Please design the front half of a rain cover for the electronics drum of a flying camera dolly. The rear half meets it on the plane through the uprights.

Datum: the drum's axis and the top of its base plate, z = 0. The plate is 320 mm across and 4 mm thick, with a 4.5 mm screw hole at 45° to each side of the front, on a 304 mm circle, reached from below. A 40 mm wide tube runs under it along the seam plane. Leads on the axis reach z = 154. A levelling ring above stays in place, so the cover must come off sideways, with the ring locked level and its underside at z = 286. At full lean the ring dips to z = 153 at 140 mm radius.

A 0.2 kg camera with a flat back, 64 mm wide, mounts on the front, 8° to the right of centre as one faces it, by two M4 screws at z = 34 and 66; its two 3 mm leads enter side by side at z = 20. The wall should hang below the plate to shed rain. Twelve a year.

A shell with feet, a lapped seam and only twelve a year doesn't justify a mould, so it is printed in PA12 powder, sanded and painted.

The wall is 2 mm, 166 mm in radius at the rim and tapering by 3°. The rim hangs 36 mm below the plate's top, with a 42 mm notch for the tube. The notch ends at z = -3, 1 mm over the tube's top, since one that ended level with it would leave no room for the print's error and the paint. The rear half's designer is asked to end its notch there too. The crown's inside is at z = 158, and the seam's lip under it comes down to z = 156, 2 mm over the leads. A 45 mm corner radius passes the ring's lowest edge by about 8 mm; a square corner would meet it.

The seam has a 0.4 mm gap. A 1.6 mm lip reaches 8 mm past the middle, under the rear half's edge, so water that enters the gap meets the lip.

Two feet, 14 mm wide, stand on the plate and run up into the wall as wedges. Each has a 5 mm hole for a threaded M4 insert, since screws would soon wear threads in nylon. Two 4.5 mm holes and a 7 mm one serve the camera. On the round wall alone, its flat back would touch along one line only and stand 3 mm off at its sides, so it could rock. The wall therefore has a flat pad there, 50 mm wide and from z = 10 to 80, flush with the wall in the middle and 2 mm thick at its sides. The two leads leave over half of their hole open, so it is closed round them with silicone sealant from inside, once the camera is on. The sealant is a neutral-cure one, since the acid from the common kind can corrode the electronics, and it must be cut away to change the camera.

The model, in FreeCAD:

```python
"""Lower cover. The front half. Its lip lies under the rear half's edge and catches the rain that enters the seam.

Here z = 0 is the rim, 36 mm below the base plate's top, and the front faces -Y.
"""

import math
import FreeCAD as App
import Part
from FreeCAD import Vector

TILT_Z = 144
YOKE_TOP = TILT_Z + 324
FRAME_FOOT = YOKE_TOP + 15
TUBE = 40
NOTCH, NOTCH_GAP = 42, 1  # width; over the tube's top
LOWER_RIM, LOWER_RADIUS, LOWER_HEIGHT, LOWER_TAPER, LOWER_CORNER, LOWER_CROWN = FRAME_FOOT + 8, 166, 188, 3, 45, 8
BASE_THICK = 4
BASE_Z = FRAME_FOOT + TUBE
BASE_TOP = BASE_Z + BASE_THICK
LOWER_WALL, LOWER_SEAM, LOWER_LAP, COVER_FOOT, COVER_FOOT_CIRCLE, INSERT = 2, 0.4, 8, (14, 12), 304, (5, 8)
VR_BEARING = 278
VR_SCREWS = (70, 102)
VR_CABLE = 56  # closed round its leads with silicone sealant
VR_PAD = (50, 46, 116)  # width; from and to, along the cover from its rim
CLEAR = {2: 2.4, 2.5: 2.9, 3: 3.4, 4: 4.5, 5: 5.5, 8: 9}
X, Y, Z = Vector(1, 0, 0), Vector(0, 1, 0), Vector(0, 0, 1)


def drill(shape, places, d, depth):
    """Holes that go in against each place's z."""
    for place in places:
        hole = Part.makeCylinder(d / 2, depth, Vector(0, 0, -depth))
        shape = shape.cut(hole.transformed(place.toMatrix()))
    return shape


def prism(points, width):
    """A profile in XZ, extruded to both sides of that plane."""
    corners = [Vector(x, -width / 2, z) for x, z in points]
    return Part.Face(Part.makePolygon(corners + corners[:1])).extrude(Vector(0, width, 0))


def cover_line(radius, height, taper, corner, crown, inset):
    """From the rim to the top: the ends and middles of wall, corner and crown, inset from the outside."""
    t = math.radians(taper)
    r, z = radius - (height - corner) * math.tan(t) - corner / math.cos(t), height - corner
    slope = 2 * math.atan(crown / r)
    dome = r / math.sin(slope) + corner - inset
    low = z - r / math.tan(slope)
    edge = lambda a: Vector(0, r + (corner - inset) * math.cos(a), z + (corner - inset) * math.sin(a))
    top = lambda a: Vector(0, dome * math.sin(a), low + dome * math.cos(a))
    return [Vector(0, radius - inset / math.cos(t), 0), edge(t), edge(math.pi / 4), top(slope), top(slope / 2), top(0)]


def cover_drum(sizes, *insets):
    """The full drum between two insets."""
    outside, inside = (cover_line(*sizes, inset) for inset in insets)
    inside.reverse()
    profile = [
        Part.LineSegment(*outside[:2]),
        Part.Arc(*outside[1:4]),
        Part.Arc(*outside[3:]),
        Part.LineSegment(outside[-1], inside[0]),
        Part.Arc(*inside[:3]),
        Part.Arc(*inside[2:5]),
        Part.LineSegment(*inside[4:]),
        Part.LineSegment(inside[-1], outside[0]),
    ]
    face = Part.Face(Part.Wire([curve.toShape() for curve in profile]))
    return face.revolve(Vector(0, 0, 0), Z, 360)


LOWER_COVER = (LOWER_RADIUS, LOWER_HEIGHT, LOWER_TAPER, LOWER_CORNER, LOWER_CROWN)


def on_wall(cover, bearing, along):
    """A place on a cover's outside: z points out of the wall and y up along it."""
    turn = App.Placement(Vector(0, 0, 0), App.Rotation(Z, bearing))
    lean = App.Placement(Vector(cover[0], 0, 0), App.Rotation(Y, -cover[2]))
    return turn * lean * App.Placement(Vector(0, 0, along), App.Rotation(Vector(1, 1, 1), 120))


def slab(y0, y1, z):
    """All of the lower drum between two planes, from z up."""
    return Part.makeBox(3 * LOWER_RADIUS, abs(y1 - y0), 2 * LOWER_HEIGHT, Vector(-1.5 * LOWER_RADIUS, min(y0, y1), z))


def cover_half(side):
    """The drum parts between the uprights."""
    floor, inner, (width, high) = BASE_TOP - LOWER_RIM, (COVER_FOOT_CIRCLE - COVER_FOOT[0]) / 2, COVER_FOOT
    wall = lambda z: (LOWER_RADIUS - 0.75 * LOWER_WALL - z * math.tan(math.radians(LOWER_TAPER)), z)
    half = cover_drum(LOWER_COVER, 0, LOWER_WALL)
    half = half.common(slab(side * LOWER_SEAM / 2, side * 2 * LOWER_RADIUS, -1))
    notch = BASE_Z + NOTCH_GAP - LOWER_RIM
    half = half.cut(Part.makeBox(3 * LOWER_RADIUS, NOTCH, 2 * notch, Vector(-1.5 * LOWER_RADIUS, -NOTCH / 2, -notch)))
    for a in (45, 135):
        turn = App.Placement(Vector(0, 0, 0), App.Rotation(Z, side * a))
        foot = prism([(inner, floor), wall(floor), wall(floor + 3 * high), (inner, floor + high)], width)
        half = half.fuse(foot.transformed(turn.toMatrix()))
        under = App.Placement(Vector(COVER_FOOT_CIRCLE / 2, 0, floor), App.Rotation(X, 180))
        half = drill(half, [turn * under], INSERT[0], INSERT[1] + 1)
    return half


lip, floor = 2 * LOWER_WALL, BASE_TOP - LOWER_RIM + 2

# The lip is joined to the wall up to the seam, and steps in beyond it to clear the rear half
catch = cover_drum(LOWER_COVER, LOWER_WALL / 2, lip).common(slab(-LOWER_LAP, LOWER_LAP, floor))
rear = cover_drum(LOWER_COVER, 0, LOWER_WALL + LOWER_SEAM).common(slab(-LOWER_SEAM / 2, 2 * LOWER_LAP, floor - 1))
cover = cover_half(-1).fuse(catch.cut(rear))

# The camera's flat pad: its face just clears the round wall, and its back lies within it
width, low, high = VR_PAD
pad = [(-width / 2, 0.02), (-width / 2, -1.5 * LOWER_WALL), (0, -LOWER_WALL / 2), (width / 2, -1.5 * LOWER_WALL), (width / 2, 0.02)]
place = on_wall(LOWER_COVER, VR_BEARING, (low + high) / 2)
cover = cover.fuse(prism(pad, high - low).transformed(place.toMatrix())).removeSplitter()
for z, d in (*[(z, CLEAR[4]) for z in VR_SCREWS], (VR_CABLE, 7)):
    outside = on_wall(LOWER_COVER, VR_BEARING, z) * App.Placement(Vector(0, 0, 1), App.Rotation())
    cover = drill(cover, [outside], d, lip + 1)

result = cover
Part.show(result)
```
